- Each arm of a drone plugs into a fixed sleeve and is locked by one vertical M6 stud, without tools. This piece is the stud's upper end: the crew holds it while they tighten a nut below, and lifts it to draw the stud out.
- Datum: the stud's axis where it leaves the sleeve's top.
- The sleeve's top is a flat about 13 mm wide that runs along the arm. It ends 15 mm outboard of the axis and has a 6.6 mm hole for the stud.
- The stud has a locking patch at each end. It stays in this piece, and the nut below turns stiffly on the other patch.
- Pull on the stud at full rotor thrust: 2.7 kN.
- Propeller blades sweep 40 mm above the sleeve's top.
- Outdoor use, handled with gloves.
- Yearly need: 80.

A round piece with a central thread is a turning job, and 6061-T6 keeps it light.

The head is 42 mm across and 5 mm thick, large enough to hold in a glove. It sits on a neck 28 mm across and 7 mm high, so fingers get under the rim. The neck's 14 mm radius stays inside the sleeve's end at 15 mm. The total height of 12 mm leaves 28 mm below the blades.

The rim has a straight knurl of 1.6 mm pitch, 82 grooves 0.6 mm deep, because a wet glove can slip on a smooth rim while the nut turns. If the nut's patch drags by 1 N m, the rim needs 1,000 / 21 = 48 N of friction. On a smooth rim, at a coefficient of 0.2, that takes a pinch of 48 / (2 x 0.2) = 120 N, more than many hands can give. The grooves' flanks slope at 45°, so where the glove bears on them the coefficient acts as (1 + 0.2) / (1 - 0.2) = 1.5. With only a fifth of the pinch on the flanks, the mean is 0.2 x 1.5 + 0.8 x 0.2 = 0.46, and a pinch of 48 / (2 x 0.46) = 52 N is enough.

A recess 22 mm across and 5 mm deep hollows the foot. The piece then bears on a ring, which meets the narrow flat in two patches, inboard and outboard of the stud, and cannot rock along the arm. They measure about 64 mm² together: 2,700 / 64 = 42 MPa.

Above the recess 7 mm of M6 thread remains. Taking half the thread's cylinder as metal, 2,700 / (π x 6 x 7 x 0.5) = 41 MPa in shear, which the alloy bears easily. Rims have 0.5 mm chamfers.

The model, in CadQuery:

```python
"""Lock knob."""

import cadquery as cq

LEAD_IN = 0.5
KNOB_D, KNOB_T, KNOB_NECK_D, KNOB_NECK = 42, 5, 28, 7
KNOB_RECESS_D, KNOB_RECESS = 22, 5
KNURL_GROOVES, KNURL_DEPTH = 82, 0.6  # 1.6 pitch round the rim

head = (
    cq.Workplane("XY", origin=(0, 0, KNOB_NECK))
    .circle(KNOB_D / 2)
    .extrude(KNOB_T)
    .edges("%CIRCLE")
    .chamfer(LEAD_IN)
)
knob = (
    cq.Workplane("XY")
    .circle(KNOB_NECK_D / 2)
    .extrude(KNOB_NECK)
    .faces("<Z")
    .chamfer(LEAD_IN)
    .union(head)
    .faces("<Z")
    .workplane(origin=(0, 0, 0))
    .cboreHole(6, KNOB_RECESS_D, KNOB_RECESS)
)

# straight knurl, for wet gloves
knurl = (
    cq.Workplane("XY")
    .polarArray(KNOB_D / 2, 0, 360, KNURL_GROOVES)
    .polygon(4, 2 * KNURL_DEPTH)
    .extrude(KNOB_D)
)

result = knob.cut(knurl)
```
